An autopilot's motion sensors must be kept from the shaking of a drone's rotors, which turn at about 75 revolutions a second in hover. The unit, 50 × 82 × 16 mm and 40 g, is taped on a carrier that stands on four gel dampers, each 8 mm wide with an M3 thread 4 mm deep and a stiffness of 0.6 N/mm, at (±33, ±32.5) from the unit's middle. Leads come up from below to the unit, which has sockets in all four sides; 20 carriers are needed a year.

The dampers fix the four corners; what I can choose is mass and where the leads pass. A flat 2 mm plate of 6061-T6, 76 × 75 mm and cut by laser, is rigid enough for a 40 g unit and costs little.

It weighs about 18 g. With unit and screws that makes some 60 g on 4 × 0.6 = 2.4 N/mm, a natural frequency near 32 Hz. The rotors shake at 75 Hz, more than twice that, so the dampers isolate; a test flight must confirm it.

Both sides are cut in by 12 mm over 51 mm. The 52 mm waist still backs the unit's full width, and the side leads rise past it without pressing on the plate. A 26 × 44 mm window in the middle saves mass and leaves a frame for the tape. M3 × 5 screws reach 3 mm into the dampers.

The model, in CadQuery:

```python
"""Autopilot shelf."""

import cadquery as cq

M3_HOLE = 3.4
PLATE_T = 2
PLATE_R = 5
POST_X, POST_YS = 33, (-111, -46)  # the dampers: x to either side, y as measured on the aircraft; the shelf is drawn about its own middle

length = POST_YS[1] - POST_YS[0]

shelf = (
    cq.Workplane("XY")
    .rect(2 * POST_X + 10, length + 10)
    .extrude(PLATE_T)
    .edges("|Z")
    .fillet(PLATE_R)
    .faces(">Z")
    .workplane()
    .rarray(2 * POST_X, length, 2, 2)
    .hole(M3_HOLE)
)

# leads pass at the waist
waist = (
    cq.Workplane("XY")
    .rarray(2 * POST_X + 10, 1, 2, 1)
    .rect(24, length - 14)
    .extrude(PLATE_T)
    .edges("|Z")
    .fillet(PLATE_R)
)
window = cq.Workplane("XY").rect(26, 44).extrude(PLATE_T).edges("|Z").fillet(PLATE_R)

result = shelf.cut(waist).cut(window)
```
